Two steel table plates, 14.5 mm thick, meet over this beam, and it has to carry both edges and keep them in register. It fits between two long rails 540 mm apart, its top flush with theirs.

Take the middle of the top face as datum, with the seam running across the cabinet through it. Each plate has M5 screws 20 mm from the seam, at 0 and ±145 mm along it. At one of the cabinet's two seams each also locates on two 5 x 14 mm dowels, 35 mm from the seam and 200 mm either side of the middle; half of each dowel stands up into the plate. Underneath, an M8 angle bracket holds each end, 20 mm to one side of the seam, and a controls plate is held by one M8 on the other side, 82 mm from the middle.

Expect up to 1.2 kN, up or down, when the robot on one plate stretches out. The cabinet has two such beams, made alike, so 50 a year.

Rows of screws 20 mm either side of a seam match a standard 80 x 40 profile laid flat. Each plate gets a 40 mm landing and a T-slot of its own. Standing upright, the profile would be stiffer, but it would offer 20 mm per plate and one slot, directly under the seam. The slots underneath take the bracket and the controls plate without further drilling.

It is 6063-T6, sawn to 540 mm and anodised. Only the dowel holes need accuracy, so the mill reams those four and nothing else. They are 5 mm across and 7 mm deep, which holds half of each dowel.

Their place is tight but sound: at 35 mm from the middle, 2.5 mm of metal remains beside the widest part of the top slot. The 7 mm depth stops 3 mm above the slot in the beam's narrow side.

CAD program (CadQuery, mm):

```python
"""Cross member. The origin is the beam's centre, 20 mm below the middle of its top face.
X points up, Y across the seam (the section's height of 80, laid flat) and Z along the seam."""

import cadquery as cq

WIDTH = 620
MODULE, RAIL = 40, 80  # profile series 8: 40 module, slot 8
SLOT, SLOT_LIP, SLOT_WIDTH, SLOT_DEPTH = 8, 4.5, 20, 12.25
CORE_D = 6.8
INNER_W = WIDTH - 2 * MODULE
TABLE_PIN, TABLE_PIN_AT = (5, 14), (35, 200)  # across the seam and along it, from the middle of the top face; both beams are drilled, but only one gets dowels


def slot_outline():
    """A T-slot below the line y = 0."""
    half, wide = SLOT / 2, SLOT_WIDTH / 2
    side = [(half, 1), (half, -SLOT_LIP), (wide, -SLOT_LIP), (wide, -SLOT_LIP - 2), (half, -SLOT_DEPTH)]
    return side + [(-x, y) for x, y in reversed(side)] + side[:1]


def void_outline():
    quarter = [(17.5, 7.5), (12.5, 7.5), (7.5, 12.25)]
    half = quarter + [(-x, y) for x, y in reversed(quarter)]
    return half + [(-x, -y) for x, y in half] + half[:1]


def slotted_profile():
    """A section 80 high and one module across."""
    slots = [cq.Location((0, RAIL / 2, 0)), cq.Location((0, -RAIL / 2, 0), (0, 0, 180))]
    for y in (-MODULE / 2, MODULE / 2):
        slots.append(cq.Location((MODULE / 2, y, 0), (0, 0, -90)))
        slots.append(cq.Location((-MODULE / 2, y, 0), (0, 0, 90)))
    return (
        cq.Sketch()
        .rect(MODULE, RAIL)
        .vertices()
        .fillet(1.5)
        .reset()
        .push([(0, -MODULE / 2), (0, MODULE / 2)])
        .circle(CORE_D / 2, mode="s")
        .reset()
        .push(slots)
        .polygon(slot_outline(), mode="s")
        .reset()
        .polygon(void_outline(), mode="s")
    )


def make_cross_member():
    pins = [(i * TABLE_PIN_AT[0], j * TABLE_PIN_AT[1]) for i in (-1, 1) for j in (-1, 1)]
    return (
        cq.Workplane("XY", origin=(0, 0, -INNER_W / 2))
        .placeSketch(slotted_profile())
        .extrude(INNER_W)
        .copyWorkplane(cq.Workplane("YZ", origin=(MODULE / 2, 0, 0)))
        .pushPoints(pins)
        .hole(TABLE_PIN[0], TABLE_PIN[1] / 2)
    )


result = make_cross_member()
```
